Between a helicopter engine's clutch and its gearbox there is a 102 mm gap, and this part carries the drive across it. A flexible disc pack, 11 mm thick, sits at each end. Each pack has four bushes for 12 mm fitted screws on a 116 mm circle; two opposite ones belong to this part, the other two to the clutch or gearbox. The screws take M10 nuts with 22 mm flanges.

The engine moves on rubber mounts, so the two shafts can lie 1.5 mm out of line. Torque is 890 N m, with peaks of 950, at 6,000 rpm, in a warm and oily engine bay. We need 30 a year.

The gap less two packs leaves a length of 80 mm. The packs' middles are then 91 mm apart, so 1.5 mm of offset tilts each by 0.94°.

A tube is the lightest shape for torque. At 70 mm outside and 62 mm inside it sees 37 MPa of shear at 950 N m. Two ears at each end, 15 mm thick, reach out to the screws. Each screw takes 950 / 0.116 = 8.2 kN, which is 45 MPa on the wall of its hole.

The part is turned from hollow 42CrMo4 bar, then milled to its ears. The ears of both ends lie in line, so each pair of holes is reamed to 12.03 mm in one pass and runs true at speed. Between the ears 50 mm stays open for nuts and screw tips, and a nut's flange clears the tube by 12 mm. The steel is blackened against rust.

CAD program (CadQuery, mm):

```python
"""Engine spool."""

import math
import cadquery as cq

YOKE_EAR = 15
YOKE_PCD = 116
EAR_R = 14
YOKE_BOSS = 76
FITTED_HOLE = 12.03
SPOOL_LONG = 80
SPOOL_BODY = 70
SPOOL_BORE = 62


def ears(boss, z):
    """The outline of a round boss with an ear on each side, on a workplane at z."""
    x, r = YOKE_PCD / 2, boss / 2
    c = (r - EAR_R) / x
    s = math.sqrt(1 - c**2)
    return (
        cq.Workplane("XY", origin=(0, 0, z))
        .moveTo(x + EAR_R * c, -EAR_R * s)
        .threePointArc((x + EAR_R, 0), (x + EAR_R * c, EAR_R * s))
        .lineTo(r * c, r * s)
        .threePointArc((0, r), (-r * c, r * s))
        .lineTo(-x - EAR_R * c, EAR_R * s)
        .threePointArc((-x - EAR_R, 0), (-x - EAR_R * c, -EAR_R * s))
        .lineTo(-r * c, -r * s)
        .threePointArc((0, -r), (r * c, -r * s))
        .close()
    )


def make_spool():
    flange = ears(YOKE_BOSS + 2, SPOOL_LONG / 2 - YOKE_EAR).extrude(YOKE_EAR)
    return (
        cq.Workplane("XY")
        .circle(SPOOL_BODY / 2)
        .extrude(SPOOL_LONG / 2 - YOKE_EAR, both=True)
        .union(flange)
        .union(flange.mirror("XY"))
        .faces(">Z")
        .workplane(origin=(0, 0, 0))
        .hole(SPOOL_BORE)
        .faces("<Z or >Z")
        .edges(cq.selectors.RadiusNthSelector(1))
        .chamfer(0.5)
        .faces(">Z")
        .workplane(origin=(0, 0, 0))
        .pushPoints([(YOKE_PCD / 2, 0), (-YOKE_PCD / 2, 0)])
        .hole(FITTED_HOLE)
    )


result = make_spool()
```
